The controller of a school robot stands upright at its rear, in a tray open to the back. Design the tray. Origin: the robot's middle plane, 32 mm below the row of side pins and midway between its front and rear pins. Directions are left, up and back.

- Board: 68.2 wide, 54 high, 1.6 thick, its front face 10.8 back. Screws of 2.2 mm at ±14 across, ±23 up.
- A USB-C socket at its left edge, 19.5 up, is centred 9.15 back. It needs an opening of 9.6 x 3.9 mm, and its plug pushes with about 20 N.
- Screw terminals on the left take wires from the side, from 13.8 back.
- Beams at ±36.1 hold the tray by 4.8 mm pins, 32 up, at 8 ahead and 8 back. Lips catch 7.0 deep.
- A battery box starts 36.1 up, and a cross beam ends 12.1 ahead.

5,000 a year.

The pins 8 mm ahead and 8 mm back set the depth, so the tray is 24.9 mm deep, far more than the board needs. It is 71.8 mm wide and ends 0.2 mm below the battery box.

I mould it in ABS with a slide on each side for the pin holes. Solid sides 7 mm thick would sink. Instead each hole passes a 1.6 mm outer wall and a thin inner wall, behind which the lip catches. The lower half has more pin holes for other builds.

The rim stops 13 mm back, so the terminals' wires pass over it. The USB window is open to the rim, because the board drops in with its socket already on.

Four posts, 4.8 mm across at the foot, carry the board 21 mm above the floor. The plug pushes 19.5 mm up, close to the upper two at 23 mm. These take 20 x 42.5 / 46 = 18.5 N, so each of their feet sees 9.2 x 21 = 193 N mm on about 10.9 mm3. That is 18 MPa, which ABS takes, as it yields at about 40 MPa.

The part in CadQuery (millimetres):

```python
"""Controller holder. x runs to the robot's right, so left is -x; y runs up and z back."""

import math
import cadquery as cq

BOTH = (-1, 1)
P = 8
GAP = 0.1  # every face stands back so far from the grid
THICK = P - 2 * GAP
HALF = THICK / 2
BORE = 4.9
CBORE = 6.2
CBORE_DEPTH = 0.8
CATCH = THICK - CBORE_DEPTH  # depth of the edge that a pin's lip catches behind
LIP_ROOM = 6.0
RING_R, CORNER_POCKET_W = 3.66, 4.4
LIP_D = 5.5
DRAFT = 0.55
SLOPE = math.tan(math.radians(DRAFT))
WALL, RIB = 1.6, 1.2
PILOT_D = 1.75
BOSS_D = 4.4
USB_OPENING = (9.6, 3.9)
USB_HEIGHT = 1.65
TRAY_X, TRAY_Y, TRAY_Z, TRAY_R = (-11.9, 13), 35.9, (-36.9, 35.9), 2
TRAY_HOLES = [(i * P, k * P) for i in (-1, 0, 1) for k in (-4, 4)] + [(-P, -3 * P), (-P, -2 * P)]
MAIN_X = 10.8
MAIN_SCREWS = [(su * 14, sv * 23) for su in BOTH for sv in BOTH]
MAIN_USB_V = 19.5


def facing(origin, way, along=(0, 1, 0)):
    """The place at origin whose z points the given way."""
    return cq.Location(cq.Plane(origin=origin, xDir=along, normal=way))


def turned(*profile):
    """A solid of revolution about z from (radius, z) corners."""
    return cq.Workplane("XZ").polyline(profile).close().revolve(360, (0, 0, 0), (0, 1, 0))


def block(x, y, z, r=0, angle=DRAFT):
    """A drafted block; z is (root, tip), and r rounds its upright edges."""
    root, tip = z
    profile = cq.Sketch().rect(abs(x[1] - x[0]), abs(y[1] - y[0]))
    if r:
        profile = profile.vertices().fillet(r)
    solid = cq.Workplane("XY").placeSketch(profile).extrude(abs(tip - root), taper=angle)
    if tip < root:
        solid = solid.mirror("XY")
    return solid.translate((sum(x) / 2, sum(y) / 2, root))


def post(d, root, tip, angle=DRAFT):
    """A round boss or core pin along z, d across at its root."""
    return turned((0, root), (d / 2, root), (d / 2 - abs(tip - root) * math.tan(math.radians(angle)), tip), (0, tip))


def span(half, middle=0):
    return middle - half, middle + half


def socket():
    """A pin hole sunk from one side, mouth at z = 0; the pin's lip comes out behind it."""
    end, step = -CATCH - 0.2, -CBORE_DEPTH
    return turned((0, end), (BORE / 2, end), (BORE / 2 + (step - end) * SLOPE, step), (CBORE / 2, step), (CBORE / 2 + 2 * SLOPE, step + 2), (0, step + 2))


def waist_pocket(width, depth, ring=RING_R):
    """The coring between two holes that lie along x, sunk from z = 0."""
    pocket = block(span(P / 2 - 1), span(width / 2), (0.1, -depth))
    for s in BOTH:
        pocket = pocket.cut(post(2 * ring, 0.1, -depth, -DRAFT).translate((s * P / 2, 0, 0)))
    return pocket


def tray_side_cuts(s):
    """Pin holes and their coring. The left wall (s = -1) has the USB-C socket's window."""
    way = (s, 0, 0)
    pin_hole = socket().val()
    pocket = waist_pocket(CORNER_POCKET_W, WALL + 0.9).val()
    cuts = [*[pin_hole.moved(facing((s * TRAY_Y, up, back), way)) for back, up in TRAY_HOLES],
            *[pocket.moved(facing((s * TRAY_Y, k * 4 * P, n * P / 2), way, (0, 0, 1))) for k in BOTH for n in BOTH]]
    if s > 0:
        return cuts
    window = block(span(USB_OPENING[0] / 2), (-USB_OPENING[1] / 2, P), (1, -3), 1.6, 0)  # open to the rim, so that the board drops in
    return [*cuts, window.val().moved(facing((-TRAY_Y, MAIN_USB_V, MAIN_X - USB_HEIGHT), way, (0, -1, 0)))]


front, rim = TRAY_X
floor, inner = front + WALL, TRAY_Y - CATCH

tray = block(span(TRAY_Y), TRAY_Z, (rim, front), TRAY_R)
tray = tray.cut(block(span(TRAY_Y - WALL), (TRAY_Z[0] + WALL + 0.4, TRAY_Z[1] - WALL), (rim, floor), 0.6))
for s in BOTH:
    wall = (s * (inner - 0.3), s * (inner + RIB + 0.4))
    tray = (
        tray.union(block(wall, (3.5 * P, TRAY_Z[1] - 0.8), (floor, rim)))
        .union(block(wall, (TRAY_Z[0] + 0.8, -3.5 * P), (floor, rim)))
        .union(block(wall, (-4 * P, -1.5 * P), (floor, -HALF)))
    )
    for t in BOTH:
        tray = tray.union(block((s * (inner + 1), s * (TRAY_Y - 1)), (t * 4 * P, t * (TRAY_Y - 0.6)), (floor, -P)))
    for tool in tray_side_cuts(s):
        tray = tray.cut(tool)
    for up in sorted({up for back, up in TRAY_HOLES}):  # grooves for the pins' lips
        tray = tray.cut(block((s * (inner - 1.5), s * (inner + 0.2)), span(LIP_ROOM / 2 + GAP, up), (rim, -P - LIP_D / 2 - GAP)))
for x, y in MAIN_SCREWS:
    tray = tray.union(post(BOSS_D + 0.4, floor, MAIN_X).translate((x, y, 0)))
    tray = tray.cut(post(PILOT_D + 0.05, MAIN_X, MAIN_X - 2 * P).translate((x, y, 0)))

result = tray
```
